We need the sheets for the stator core of a six-pole servo motor, a 40 mm stack, for 5,000 motors a year. The core is fitted into a hot aluminium housing with a 92 mm M7 seat. In service the housing reaches 110 °C and the stack 120 °C, and the grip must last against a peak torque of 10.4 N m. The rotor is 50 mm across and turns at up to 3,000 rpm. There are 18 coil spaces, each for 122 wires of 0.6 mm plus insulation. A 3 mm pin points inward through the housing to 43.5 mm radius, and one coil space must be centred 15 degrees from it.

At 3,000 rpm six poles give 150 Hz, for which 0.5 mm M400-50A is thin enough. That makes 80 sheets a motor and 400,000 a year, for which only a progressive die makes sense.

The outside is 92.1 mm, so the stack is 0.10 to 0.135 mm tight. Heat takes 0.083 mm of that, because aluminium grows more than steel, and some grip is left. The bore of 51 mm leaves 0.5 mm of air round the rotor.

The teeth are 4.4 mm wide with parallel sides, so their flux density stays even along their length. The ring outside the slots is 8 mm thick; half the flux of three teeth would need 6.6 mm. Only 5 mm is left at the notch, so the flux is denser at that one spot. Slot mouths of 2.2 mm let the wires in.

A notch 3.1 mm wide and 3 mm deep slides over the pin with 0.5 mm to spare at its end. It lies off the centre lines of teeth and slots, so a sheet laid in upside down shows at once: its slots don't line up.

The part in FreeCAD (millimetres):

```python
"""Stator lamination."""

import math
import FreeCAD as App
import Part
from FreeCAD import Vector

STATOR_D = 92
STATOR_BORE = 51
SHRINK = 0.1  # at the least, in an M7 seat: 0.02 to 0.05 is left with the housing at 110 C and the stack at 120 C
SHEET_T = 0.5
SLOTS = 18
FIRST_SLOT = 15
TOOTH_W, SLOT_MOUTH, SLOT_TOP, SLOT_FLOOR, SLOT_ROUND = 4.4, 2.2, 26.6, 38, 1.5
NOTCH_W, NOTCH_H, NOTCH_ROUND = 3.1, 3, 0.5  # clocks the sheets in the stack and slides over the pin
UNDERSIDE = 270
SLOT_PITCH = 360 / SLOTS
NOTCH_ANGLE = (UNDERSIDE - FIRST_SLOT) % SLOT_PITCH


def slope(degrees):
    return math.tan(math.radians(degrees))


def flipped(side):
    """The other half of an outline that is even about its first axis."""
    return [(u, -v) for u, v in reversed(side)]


def rounded(solid, x, radius):
    """The solid with its upright edges at x rounded."""
    edges = [e for e in solid.Edges if e.BoundBox.ZLength > SHEET_T / 2 and abs(e.CenterOfMass.x - x) < 1e-6]
    return solid.makeFillet(radius, edges)


def slot_half(u, inset=0):
    """Half the slot's width at u from the axis: the teeth have parallel sides."""
    return u * slope(SLOT_PITCH / 2) - (TOOTH_W / 2 + inset) / math.cos(math.radians(SLOT_PITCH / 2))


def slot_outline():
    side = [(STATOR_BORE / 2 - 1, -SLOT_MOUTH / 2), (SLOT_TOP, -SLOT_MOUTH / 2), (SLOT_TOP, -slot_half(SLOT_TOP)), (SLOT_FLOOR, -slot_half(SLOT_FLOOR))]
    return side + flipped(side)


points = [Vector(u, v, 0) for u, v in slot_outline()]
slot = Part.Face(Part.makePolygon(points + points[:1])).extrude(Vector(0, 0, SHEET_T))
slot = rounded(slot, SLOT_FLOOR, SLOT_ROUND)

notch = Part.makeBox(2 * NOTCH_H, NOTCH_W, SHEET_T, Vector(STATOR_D / 2 - NOTCH_H, -NOTCH_W / 2, 0))
notch = rounded(notch, STATOR_D / 2 - NOTCH_H, NOTCH_ROUND)

lamination = Part.makeCylinder((STATOR_D + SHRINK) / 2, SHEET_T)
lamination = lamination.cut(Part.makeCylinder(STATOR_BORE / 2, SHEET_T))
for i in range(SLOTS):
    lamination = lamination.cut(slot.rotated(Vector(0, 0, 0), Vector(0, 0, 1), i * SLOT_PITCH))
lamination = lamination.cut(notch.rotated(Vector(0, 0, 0), Vector(0, 0, 1), NOTCH_ANGLE))

result = lamination.removeSplitter()
Part.show(result)
```
